The front leaf of a machine guard's hood is 2 mm sheet with one bend: an upright part, and above it a slope leaning 45 degrees inward. Its edge beside the guard's fixed back plate is floppy and lets coolant past. This part cures both.
- Datum: the leaf's inside corner, bent to a radius of 2, and the front face of the plate. The shut leaf's inner face lies along the plate's edge. Its upright part reaches 284 down from the corner.
- The leaf turns on an axis 231 up the slope and 6 inside it. The hood's level top leaf lies 6 above this axis. Opened, the front leaf folds inward 73 degrees under it.
- A sensor on the plate, close behind the upright part, reaches up to 257 below the corner.
- Work turning inside comes within 85 of the upright part.
- The part must not rub on the plate.
- 30 a year, in coolant spray.

A flat strip set on edge inside the leaf stiffens it and covers most of the gap at the plate. It is 24 mm wide, against a sheet only 2 thick, and stays 61 clear of the work. Standing 2 in front of the plate, it overlaps the plate's face without rubbing, and coolant has to turn twice to get out.

The strip follows the leaf round its bend in one piece. Its outer corner has a radius of 3, which clears the leaf's 2. Downward it runs 222 from the corner and so ends 35 above the sensor. The lowest 62 of the leaf's edge stay uncovered, and some coolant can still get past there. To cure this, the strip must run 30 further down, to 252 from the corner. It then ends 5 above the sensor, which stands only 2 from the leaf and itself shields the edge below.

Up the slope it runs 213 and stops 18 short of the hinge axis. If it went all the way, its inner corner would swing up into the top leaf as the hood folds. Cut back, it passes about 13 below.

The shape is flat, so laser cutting from 2 mm DC01 finishes it. It is welded to the leaf and painted with it.

The model, in build123d:

```python
"""Hood rim, placed as in the machine with the hood shut.

z is up, x points outward through the leaf's upright part, and y from the plate into the hood.
The leaf's inside corner lies at x = 285, z = 1225, and the plate's front face at y = 345.
"""

from math import acos, cos, radians, sin, tan
from build123d import *

Z = Vector(0, 0, 1)
GUARD_PLATE_Y = (342, 345)
HOOD_T = 2
GUARD_HALF = 285
GUARD_TOP = 1390
GUARD_FRONT_SLOPE = 165
GUARD_REAR_SLOPE = 125
HOOD_BOTTOM = 941
HOOD_STEP = 1003
HOOD_RIM = 24


def point(axis, at, level):
    """The point at a level along an axis; at is (y, z) across X, (x, z) across Y and (x, y) across Z."""
    u, v = at[:2]
    return Vector({"X": (level, u, v), "Y": (u, level, v), "Z": (u, v, level)}[axis])


def polar(centre, radius, angle):
    return centre[0] + radius * cos(radians(angle)), centre[1] + radius * sin(radians(angle))


def rounded_path(corners, radii, closed=True):
    """Lines and tangent arcs through the corners."""
    ends, edges = [], []
    for k, (here, r) in enumerate(zip(corners, radii)):
        if not r:
            ends.append((here, None, here))
            continue
        back, on = (corners[k - 1] - here).normalized(), (corners[(k + 1) % len(corners)] - here).normalized()
        half = acos(back.dot(on)) / 2
        ends.append((here + back * (r / tan(half)), here + (back + on).normalized() * (r / sin(half) - r), here + on * (r / tan(half))))
    for k, (first, crown, last) in enumerate(ends):
        if crown is not None:
            edges.append(Edge.make_three_point_arc(first, crown, last))
        following = ends[(k + 1) % len(ends)][0]
        if (closed or k + 1 < len(ends)) and (following - last).length > 1e-5:
            edges.append(Edge.make_line(last, following))
    return Wire(edges)


def sketch(axis, outline, level):
    """A face across an axis; each corner of the outline is (u, v) or (u, v, radius)."""
    return Face(rounded_path([point(axis, p, level) for p in outline], [p[2] if len(p) > 2 else 0 for p in outline]))


def prism(axis, outline, span, mode=Mode.ADD):
    extrude(sketch(axis, outline, min(span)), amount=abs(span[1] - span[0]), dir=point(axis, (0, 0), 1), mode=mode)


def shifted(line, by):
    """An open line of corners moved to its left; a corner's radius follows."""
    ways = [Vector(b[0] - a[0], b[1] - a[1]).normalized() for a, b in zip(line, line[1:])]
    moved = []
    for p, a, b in zip(line, [ways[0], *ways], [*ways, ways[-1]]):
        step = Z.cross(a + b) * (by / (1 + a.dot(b)))
        r = max(p[2] - by * (1 if a.cross(b).Z > 0 else -1), 0) if len(p) > 2 and p[2] else 0
        moved.append((p[0] + step.X, p[1] + step.Y, r))
    return moved


GUARD_EDGE = [(GUARD_HALF, HOOD_BOTTOM), (GUARD_HALF, GUARD_TOP - GUARD_FRONT_SLOPE), (GUARD_HALF - GUARD_FRONT_SLOPE, GUARD_TOP),
              (GUARD_REAR_SLOPE - GUARD_HALF, GUARD_TOP), (-GUARD_HALF, GUARD_TOP - GUARD_REAR_SLOPE), (-GUARD_HALF, HOOD_BOTTOM)]

edge = [(GUARD_HALF, HOOD_STEP), (*GUARD_EDGE[1], 3), polar(GUARD_EDGE[2], 20, -45)]
with BuildPart() as rim:
    prism("Y", edge + shifted(edge, HOOD_RIM)[::-1], (GUARD_PLATE_Y[1] + 2, GUARD_PLATE_Y[1] + 2 + HOOD_T))

result = rim.part
```
